This part carries a riding spur on a man's boot; 2,000 a year.

Datum: inside of the heel, lower edge.

- Boot: 32 mm radius at the back, 78 mm wide 48 mm ahead, 83 mm wide at 85 mm. Free height: 30 mm. Owners adjust the fit by a few millimetres.
- Shank: 7.94 mm thick and 25.4 mm high, square to the heel's centre. Its locating tongue is 8 mm high and 2 mm long, centred 12.7 mm up. Sideways moment: 4,650 N·mm.
- On each side, a 3.6 mm wire staple with legs 29.5 mm apart. Its bar is centred 59 mm ahead and 18.7 mm up, 2.7 mm off the outer face, and slopes 10° down forward. It pulls with 100 N, at worst straight out.
- A 16 mm wide hanger turns on each bar and leans inward; its eye sweeps a 4.1 mm radius.
- Smooth inside; sweat and mud.

The boot sets the inner line: a 32 mm radius, a 4 mm flat, a 63 mm radius and straight arms opening by 4° each. Unhardened S355 plate, 3.42 mm thick, can be cut flat, rolled and later adjusted by the owner.

The height is 25.4 mm, matching the shank. An 8.25 mm high mortise takes its tongue. A staple pulled straight out stresses the band most there: 100 × 61 / (17.15 × 3.42² / 6) = about 180 MPa.

Each arm has an 18.5 mm notch, giving the hanger 1.25 mm to each side. Its floor lies 4.6 mm under the bar, clear of the eye's 4.1 mm sweep.

The staple holes are 4 mm, to take up scatter in the bent legs, with 5.4 mm countersinks outside to clear the bends. They are drilled from outside, since the opposite arm blocks a drill inside. The long edges are rounded by 1 mm; the outer ones stay square at the shank's weld.

The model, in build123d:

```python
"""Heel band."""

from math import degrees
from build123d import *

band_h = 25.4
band_t = 3.42
heel_r, heel_angle = 32, 57  # inside radius, and the turn to each side of the shank
link = 4  # flat between the two rolled curves
flank_r, flank_angle = 63, 29
arm_l = 38  # the straight end of each arm
arm_cut_back = [(26.5, 0), (35, 11), (arm_l, band_h)]
arm_tip_r = 2.5
edge_r = 1
notch_w, notch_floor, notch_r = 18.5, 4.6, 0.8  # the floor lies so far under the staple
hinge_at, hinge_slope = (11.3, 18.7), 10  # on the straight arm
staple_span = 29.5
staple_stand = 2.7
leg_hole_d, leg_sink_d = 4, 5.4  # the holes' play takes up the scatter of the bent span, and the outer countersink clears the bend
shank_t = 7.94
weld_leg = 2.4  # the fillet weld on each side of the root, dressed hollow, is the blend into the band; its bead is not drawn
root_w = shank_t + 2 * weld_leg
tenon_h = 8
mortise_play = 0.25


def band_line(out):
    """The near half of the band's plan, so far outside its inner face."""
    with BuildLine() as line:
        heel = JernArc((-out, 0), (0, -1), heel_r + out, heel_angle)
        flat = PolarLine(heel @ 1, link, direction=heel % 1)
        flank = JernArc(flat @ 1, flat % 1, flank_r + out, flank_angle)
        PolarLine(flank @ 1, arm_l, direction=flank % 1)
    return line.wire()


def band_layer(inner, outer):
    """The near half of a wall that follows the band."""
    a, b = band_line(inner), band_line(outer)
    with BuildPart() as layer:
        with BuildSketch():
            with BuildLine():
                add([a, b])
                Line(a @ 0, b @ 0)
                Line(a @ 1, b @ 1)
            make_face()
        extrude(amount=band_h, dir=(0, 0, 1))
    return layer.part


def band_face(along):
    """The plane that touches the near side of the band so far from the shank: x forward, y up, z outward."""
    line = band_line(band_t)
    share = along / line.length
    return Plane(line @ share, x_dir=line % share, z_dir=(line % share).cross(Vector(0, 0, 1)))


arm_face = band_face(band_line(band_t).length - arm_l)
hinge = Location(hinge_at, -hinge_slope)
near_bar = Plane(arm_face.location * hinge).offset(staple_stand)


def arm_shape():
    """The straight end of an arm, with its notch and its cut-back tip."""
    with BuildSketch() as arm:
        with BuildLine():
            Polyline(arm_cut_back[-1], (0, band_h), (0, 0), arm_cut_back[0])
            ThreePointArc(*arm_cut_back)
        make_face()
        fillet(arm.vertices().sort_by(Axis.X)[-2:], arm_tip_r)
        with Locations(hinge * Pos(0, -notch_floor)):
            Rectangle(notch_w, band_h, align=(Align.CENTER, Align.MIN), mode=Mode.SUBTRACT)
        fillet(arm.vertices().sort_by_distance((*hinge_at, 0))[:4], notch_r)
    return arm.sketch


with BuildPart() as band:
    add(band_layer(0, band_t))
    fillet([e for e in band.edges().filter_by(Plane.XY) if abs(e.length - band_t) > 0.01], edge_r)
    with BuildSketch():  # the edges stay square where the shank is welded on
        with Locations((heel_r, 0)):
            Circle(heel_r + band_t)
            Circle(heel_r + band_t / 2, mode=Mode.SUBTRACT)
        Rectangle(2 * band_t, root_w / 2, align=(Align.CENTER, Align.MAX), mode=Mode.INTERSECT)
    extrude(amount=band_h)
    with BuildSketch(arm_face):
        Rectangle(arm_l + 1, band_h, align=Align.MIN)
        add(arm_shape(), mode=Mode.SUBTRACT)
    extrude(amount=band_t + 1, both=True, mode=Mode.SUBTRACT)
    with BuildSketch(Plane.XZ), Locations((-band_t / 2, band_h / 2)):  # the mortise is cut before rolling, so its walls are radial
        Rectangle(2 * band_t, tenon_h + mortise_play)
    revolve(axis=Axis((heel_r, 0, 0), (0, 0, 1)), revolution_arc=degrees((shank_t + mortise_play) / 2 / (heel_r + band_t / 2)), mode=Mode.SUBTRACT)
    with Locations(near_bar.offset(-staple_stand)), GridLocations(staple_span, 0, 2, 1):
        CounterSinkHole(leg_hole_d / 2, leg_sink_d / 2, 2 * band_t, 90)
    mirror(about=Plane.XZ)

result = band.part
```
